Two parallel beams carry the rails of a floor track for a travelling robot arm; design one of them, 600 a year. Measured from mid-length, it is welded to cross plates at 0, ±1,340 and ±2,240 mm, and its ends, with an 8 mm cap on any that is open, finish at ±2,370 mm. A 120 mm wide rail seat is welded on top, 180 mm above the plates and 5 mm outboard of the beam's centre. A flat strip that ties the two beams is welded on top too, and ends 57 mm inboard of that centre. The carriage presses down with up to 12 kN at mid-span, about 150 mm outboard of that centre, and may sink no more than 0.15 mm there. An M8 earth terminal goes on the outer side, 598 mm from mid-length and 30 mm above the plates.

The load both bends and twists the beam, so I want a closed section. Square hollow section 180 × 180 × 12.5 in S235 fills the given height, welds well and needs only sawing and one tapped hole.

Its second moment is about 37 million mm⁴. With 12 kN in the middle of a 1,340 mm span it sags 0.08 mm. The twist from 12 kN × 150 mm adds about 0.02 mm at the load, so the total stays inside 0.15 mm.

The corners have a 20 mm radius, which leaves a 140 mm flat on top. The 120 mm seat lies wholly on it, with 5 mm left for the weld at the outer edge. The tie strip rests on the inner part of the flat, 2 mm short of the seat.

The tube is cut to 4,724 mm, so that an 8 mm cap at each end brings it to ±2,370. The earth screw gets an M8 thread straight through the 12.5 mm wall, which is deep enough without a nut or a welded boss.

The part in CadQuery (millimetres):

```python
"""Beam tube."""

import cadquery as cq

BEAM_L = 4740
TUBE = 180
TUBE_WALL = 12.5
TUBE_R = 20
CAP_T = 8

BEAM_EARTH = (598, TUBE / 2, -60)  # on a tube, from its middle
EARTH_SCREW_D = 8

length = BEAM_L - 2 * CAP_T
bore = TUBE - 2 * TUBE_WALL

inside = cq.Workplane("XY").box(length, bore, bore).edges("|X").fillet(TUBE_R - TUBE_WALL)
earth_screw = (
    cq.Workplane("XZ", origin=BEAM_EARTH)
    .circle(EARTH_SCREW_D / 2)
    .extrude(TUBE_WALL)
)

tube = (
    cq.Workplane("XY")
    .box(length, TUBE, TUBE)
    .edges("|X")
    .fillet(TUBE_R)
    .cut(inside)
    .cut(earth_screw)
)

result = tube
```
